This part takes a servo's torque from the last pinion to the steering horn: 0.88 N m at stall, with a 122 N side pull at z 22.4. Datum: underside of the lower bearing.

- Bearings: 6 mm bores, z 0 to 3 and 12.9 to 15.9. A 6 mm O-ring seals just above.
- Pinion: 12 teeth, module 0.4, shifted +0.35, 10.2 mm away, z 6.35 to 10.85. Backlash 0.05 module on each gear. Two 13.6 mm wheels on the pinion's axis pass close to the shaft, at z 3.4 to 4.4 and 10.85 to 12.55.
- Horn: 23-tooth, 5.9 mm spline from z 18.5, hub floor at z 21.7, M3 screw. No water may pass the thread.
- Sensor coupler: acetal D, 4.6 mm with its flat 2.0 mm from centre, z 0 to 6.8. Grip only its top 3 mm.
- Stops: fixed ribs above z 10.8, radius 6 to 9.9, their faces 1.5 mm outside two radii 185° apart, centred opposite the pinion. Midway between the stops, the coupler's flat faces the pinion.

20,000 a year, at hobby prices.

Teeth, spline, stop and a D-shaped socket would each need their own cut in bar steel. Metal injection moulding forms them together in 16MnCr5; only the M3 thread and the two 5.995 mm journals are finished afterwards, with case-hardening for wear.

The centre distance gives 39 teeth, shifted −0.35, on a 4 mm face. Both sides are cored to a 1.4 mm web, close to the 1.2 mm rim, so the section sinters evenly.

A lug, 3 mm wide and 2.1 mm high, stands on the wheel outside radius 6. Its sides lie 1.5 mm off the radius, so it meets either rib flat.

The socket fits the coupler tightly over its upper 3 mm and is 0.12 mm wider all round below. A hollow core continues above it but ends 3.4 mm short of the screw hole, which therefore stays blind.

The spline's root, 5.1 mm round a 3 mm thread, sees about 38 MPa in torsion at stall. The side pull, 4.2 mm above the spline's foot, adds about 44 MPa in bending; together they come to about 79 MPa, far below the steel's yield.

CAD program (FreeCAD, mm):

```python
"""Output gear. Its origin is on the axis in the wheel's lower face, 6.5 above the underside of the lower bearing.

Constants that end in _Z or _TOP are heights in the servo, where that underside is at 21.4.
"""

import math
import FreeCAD as App
import Part
from FreeCAD import Vector


class Gear:
    def __init__(self, module, teeth, shift, backlash, angle=20):
        self.module, self.teeth, self.shift = module, teeth, shift
        self.backlash, self.angle = backlash, angle


class Bearing:
    def __init__(self, bore, outside, width, ring):
        self.bore, self.outside, self.width, self.ring = bore, outside, width, ring


DRAFT = 0.6
LEAD_IN = 0.3
HORN_TOP = 45.1
HUB_H = 5.2
HUB_Z = HORN_TOP - HUB_H
HUB_DEEP = 3.2
SHIFT = 0.35
FINE_BACKLASH = 0.05
OUTPUT_WHEEL = Gear(0.4, 39, -SHIFT, FINE_BACKLASH)
SPLINE, SPLINE_D = Gear(0.25, 23, 0, 0, 30), 5.9
OUTPUT_W = 4
LOWER, UPPER = Bearing(6, 10, 3, 7.2), Bearing(6, 12, 3, 7.7)
SHAFT_D = UPPER.bore - 0.005
LOWER_Z, UPPER_Z = 21.4, 34.3
OUTPUT_FLOAT = 0.05
OUTPUT_Z, STUB_Z, SHOULDER_Z = 27.9, LOWER_Z - 0.2, UPPER_Z - OUTPUT_FLOAT
SHOULDER_D, PILOT_D, WEB_D, WEB_T, CORE_D, CORE_TOP = 6.5, 5, 12, 1.4, 3.4, 33.5
SHAFT_TOP = HUB_Z + HUB_DEEP
SPLINE_Z, SPLINE_L = HUB_Z - 0.3, 3
HORN_THREAD, HORN_PITCH, HORN_THREAD_DEEP, HORN_DRILL_DEEP = 3, 0.5, 4.8, 6.2
STOP_W = 3
STOP_H = 2.1
SOCKET_D = 4.5
SOCKET_FLAT = 1.95
SOCKET_DEEP = 7
COUPLER_HELD = 3
COUPLER_ROOM = 0.12


def polar(r, degrees):
    return Vector(r * math.cos(math.radians(degrees)), r * math.sin(math.radians(degrees)), 0)


def tip_d(gear):
    return gear.module * (gear.teeth + 2 + 2 * gear.shift)


def root_d(gear):
    return gear.module * (gear.teeth - 2.5 + 2 * gear.shift)


def half_tooth(gear, r):
    """Half the angle that an involute tooth takes up at radius r, in degrees."""
    angle = math.radians(gear.angle)
    base = gear.module * gear.teeth / 2 * math.cos(angle)
    here = math.acos(min(base / r, 1))
    at_pitch = (math.pi / 2 + 2 * gear.shift * math.tan(angle) - gear.backlash) / gear.teeth
    return math.degrees(at_pitch + math.tan(angle) - angle - math.tan(here) + here)


def toothed(gear, tip=None):
    """The outline of a spur gear, with a tooth on +x."""
    tip, root = (tip or tip_d(gear)) / 2, root_d(gear) / 2
    foot = max(gear.module * gear.teeth / 2 * math.cos(math.radians(gear.angle)), root)
    flank = [(r, half_tooth(gear, r)) for r in (foot, (foot + tip) / 2, tip)]
    low, high = flank[0][1], flank[-1][1]
    pitch = 360 / gear.teeth
    edges = []
    for i in range(gear.teeth):
        mid = i * pitch
        if foot > root:
            edges.append(Part.LineSegment(polar(root, mid - low), polar(foot, mid - low)).toShape())
        edges.append(Part.Arc(*[polar(r, mid - half) for r, half in flank]).toShape())
        edges.append(Part.Arc(polar(tip, mid - high), polar(tip, mid), polar(tip, mid + high)).toShape())
        edges.append(Part.Arc(*[polar(r, mid + half) for r, half in reversed(flank)]).toShape())
        if foot > root:
            edges.append(Part.LineSegment(polar(foot, mid + low), polar(root, mid + low)).toShape())
        edges.append(Part.Arc(polar(root, mid + low), polar(root, mid + pitch / 2), polar(root, mid + pitch - low)).toShape())
    return Part.Face(Part.Wire(edges))


def turned(points):
    """The solid of revolution about z through (diameter, z) points."""
    corners = [Vector(d / 2, 0, z) for d, z in points]
    profile = Part.Face(Part.makePolygon(corners + corners[:1]))
    return profile.revolve(Vector(0, 0, 0), Vector(0, 0, 1), 360)


def drafted(d, length):
    """What a diameter grows to over that length of draft."""
    return d + 2 * length * math.tan(math.radians(DRAFT))


def flatted(d, flat, z, length):
    """A round with one flat, on -x."""
    side = Part.makeBox(d, d, length, Vector(-flat - d, -d / 2, z))
    return Part.makeCylinder(d / 2, length, Vector(0, 0, z)).cut(side)


def output_socket():
    """The output gear's hollow: the coupler's keyed socket, wider at its mouth, and a core above it."""
    foot, floor, top = (z - OUTPUT_Z for z in (STUB_Z, STUB_Z + SOCKET_DEEP, CORE_TOP))
    mouth, socket = (flatted(SOCKET_D + 2 * room, SOCKET_FLAT + room, foot, deep)
                     for room, deep in ((COUPLER_ROOM, SOCKET_DEEP - COUPLER_HELD), (0, SOCKET_DEEP)))
    core = Part.makeCone(drafted(CORE_D, top - floor) / 2, CORE_D / 2, top - floor, Vector(0, 0, floor))
    return mouth.fuse(socket).fuse(core).removeSplitter()


def stop_lug(tip):
    """The stop lug on the wheel's upper face, from the web's edge out to the tooth tips."""
    y = STOP_W / 2
    inner, outer = WEB_D / 2, tip / 2
    x_in, x_out = math.sqrt(inner ** 2 - y ** 2), math.sqrt(outer ** 2 - y ** 2)
    outline = Part.Wire([
        Part.LineSegment(Vector(x_in, -y, 0), Vector(x_out, -y, 0)).toShape(),
        Part.Arc(Vector(x_out, -y, 0), Vector(outer, 0, 0), Vector(x_out, y, 0)).toShape(),
        Part.LineSegment(Vector(x_out, y, 0), Vector(x_in, y, 0)).toShape(),
        Part.Arc(Vector(x_in, y, 0), Vector(inner, 0, 0), Vector(x_in, -y, 0)).toShape(),
    ])
    return Part.Face(outline).extrude(Vector(0, 0, STOP_H)).translated(Vector(0, 0, OUTPUT_W))


foot, step, shoulder, spline, top = (z - OUTPUT_Z for z in (STUB_Z, LOWER_Z + LOWER.width, SHOULDER_Z, SPLINE_Z, SHAFT_TOP))
tip, hub, pocket = tip_d(OUTPUT_WHEEL), drafted(SHOULDER_D, OUTPUT_W), (OUTPUT_W - WEB_T) / 2

# Wheel with its stop lug; both faces are cored down to a web
gear = toothed(OUTPUT_WHEEL).extrude(Vector(0, 0, OUTPUT_W))
gear = gear.cut(turned([(tip - 2 * LEAD_IN, 0), (tip + 2 * LEAD_IN, 0), (tip + 2 * LEAD_IN, 2 * LEAD_IN)]))
for face, floor in ((0, pocket), (OUTPUT_W, OUTPUT_W - pocket)):
    gear = gear.cut(turned([(0, face), (WEB_D, face), (WEB_D - LEAD_IN, floor), (0, floor)]))
gear = gear.fuse(stop_lug(tip)).removeSplitter()

# Shaft: lower journal, hub, upper journal, spline and the horn's pilot
shaft = turned([(0, foot), (SHAFT_D - LEAD_IN, foot), (SHAFT_D, foot + LEAD_IN), (SHAFT_D, step), (SHOULDER_D, step), (hub, pocket), (hub, OUTPUT_W - pocket), (SHOULDER_D, shoulder),
                (SHAFT_D, shoulder), (SHAFT_D, spline - LEAD_IN), (SPLINE_D, spline), (PILOT_D, spline), (PILOT_D, top - LEAD_IN), (PILOT_D - 2 * LEAD_IN, top), (0, top)])
gear = gear.fuse(shaft).removeSplitter()
teeth = toothed(SPLINE, SPLINE_D).extrude(Vector(0, 0, SPLINE_L))
gear = gear.fuse(teeth.translated(Vector(0, 0, spline))).removeSplitter()
gear = gear.cut(output_socket())

# The horn screw's hole is blind, so that nothing passes the shaft seal
for d, deep in ((HORN_THREAD, HORN_THREAD_DEEP), (HORN_THREAD - HORN_PITCH, HORN_DRILL_DEEP)):
    gear = gear.cut(Part.makeCylinder(d / 2, deep, Vector(0, 0, top - deep)))

result = gear.removeSplitter()
Part.show(result)
```
